A row of insulating terminal modules is clamped together by two M3 rods and hung from a steel bracket at either end. This part ends the row on the left. Take the front lower corner of the modules' end face as datum: the rods pass 9 mm behind and 13.5 mm above it, and 41 mm behind and 20 mm above. The bracket's vertical face lies 31 mm behind the datum. It starts 25 mm above it and 2.2 mm outward from the row's end, and has an M5 thread 35 mm up and 8 mm outward. The row's length varies with 24 stacked modules. A fitter's screwdriver pushes down with up to 100 N, 9.5 mm behind the datum. The part sits beside 230 V terminals, indoors. 3,000 a year.

Beside mains terminals the block should insulate and resist fire, and it has to be stiff, so it is moulded in flame-retardant glass-filled nylon.

- A 1.5 mm end plate repeats the modules' outline and takes the nuts of both rods.
- A body 11.5 mm deep stands outward from the plate and ends in a 4 mm upstand against the bracket.
- The M5 hole in the upstand is a slot, open outward, which takes up a row shorter than nominal. A longer one needs room too: 24 modules, each 0.05 mm oversize, lengthen the row by 1.2 mm, or 0.6 mm at each end. A 2 mm end plate would lie only 0.2 mm from the bracket's edge and foul it by 0.4 mm; the 1.5 mm plate has 0.7 mm. The slot's closed end lies 0.5 mm nearer the row than a plain clearance hole's edge, which leaves 0.75 mm beside the screw instead of 0.25 mm.
- The end plate runs up beside the upstand as a web 18 mm wide. The screwdriver's push makes 100 N × 21.5 mm = 2.15 Nm; on 1.5 × 18²/6 = 81 mm³ that is 27 MPa, low for this nylon.
- The body is cored from both sides, so that no thick lump is left to sink or warp.

CAD program (build123d, mm):

```python
"""Left end block."""

import math
from functools import partial
from build123d import *

DRAFT = 0.6
CLEAR = {3: 3.4, 4: 4.5, 5: 5.5, 6: 6.6, 8: 9}  # clearance holes, ISO 273
BRACKET_X = 126.5
BRACKET_PITCH = 9
BRACKET_Y = 62
BRACKET_Z = 407
STRIP_WAYS, STRIP_PITCH, STRIP_Y, STRIP_Z = 24, 9.5, 31, 372
STRIP_HALF = STRIP_WAYS * STRIP_PITCH / 2
STRIP_RODS = [(9, 13.5), (41, 20)]


def heading(a, b):
    return math.degrees(math.atan2(b[1] - a[1], b[0] - a[0]))


O = (0, 0)


def outline(*corners):
    """A polygon; a third number rounds that corner."""
    points = [c[:2] for c in corners]
    if sum(a[0] * b[1] - b[0] * a[1] for a, b in zip(points, points[1:] + points[:1])) < 0:
        points.reverse()
    with BuildSketch() as s:
        Polygon(*points, align=None)
        for radius in sorted({c[2] for c in corners if len(c) > 2 and c[2]}):
            wanted = [c[:2] for c in corners if c[2:] == (radius,)]
            fillet([v for v in s.vertices() if any(math.dist((v.X, v.Y), p) < 1e-5 for p in wanted)], radius)
    return s.sketch


def rect(u0, u1, v0, v1, r=0):
    return outline((u0, v0, r), (u1, v0, r), (u1, v1, r), (u0, v1, r))


def disc(centre, d):
    with BuildSketch() as s:
        with Locations(centre):
            Circle(d / 2)
    return s.sketch


def slot(a, b, width):
    with BuildSketch() as s:
        with Locations(((a[0] + b[0]) / 2, (a[1] + b[1]) / 2)):
            SlotCenterToCenter(math.dist(a, b), width, rotation=heading(a, b))
    return s.sketch


PLANES = {"x": (Plane.YZ, 1), "y": (Plane.XZ, -1), "z": (Plane.XY, 1)}


def pad(axis, start, end, *sketches, taper=0, mode=Mode.ADD):
    """Extrudes sketches along an axis from start to end; with taper they narrow on the way."""
    plane, sign = PLANES[axis]
    base, length = plane.offset(sign * start), sign * (end - start)
    solids = []
    for face in (f for s in sketches for f in s.faces()):
        solid = Solid.extrude(base * face, base.z_dir * length)
        if taper:
            walls = [f for f in solid.faces() if abs(f.normal_at().dot(base.z_dir)) < 0.5]
            solid = solid.draft(walls, base, math.copysign(1, length) * taper)
        solids.append(solid)
    add(solids, mode=mode)


cut = partial(pad, mode=Mode.SUBTRACT)


def holes(axis, start, end, d, centres, taper=0):
    cut(axis, start, end, *[disc(c, d) for c in centres], taper=taper)


MODULE_FIN = [(54, 14, 2), (84, 4, 2), (84, -13, 2), (68, -13, 1), (65.5, -7, 1), (16, -7, 2), (7, 0)]
MODULE_EDGE = [O, (0, 22), (3, 23), (3, 33, 2), (17, 33), (17, 44, 2), (35, 44), (35, 40), (54, 40, 2), *MODULE_FIN]


def make_right_end_block():
    face, z = BRACKET_Y - STRIP_Y, BRACKET_Z - STRIP_Z
    x = BRACKET_X - BRACKET_PITCH / 2 - STRIP_HALF
    with BuildPart() as p:
        pad("x", 0, 1.5, outline(*MODULE_EDGE))  # leaves a long row 0.7 to the bracket's edge
        pad("x", 1.5, 13, outline((13, -10), (face, -10), (face, 43), (face - 4, 43), (face - 4, 21), (13, 21)), taper=DRAFT)
        cut("x", 0, 9.5, rect(18, 24.5, 8, 21.5) + rect(15.5, face - 2.5, 8, 18.5), taper=DRAFT)
        cut("x", 13, 4, rect(15.5, face - 2.5, -7.5, 5.5, 1), taper=1)
        cut("y", face - 5, face + 1, slot((x - 0.5, z), (x + 10, z), CLEAR[5]))  # lets the row be longer or shorter
        holes("x", 0, 1.5, 3.3, STRIP_RODS)
    return p.part


make = make_right_end_block

right = make()
with BuildPart() as p:
    mirror(right, about=Plane.YZ)

result = p.part
```
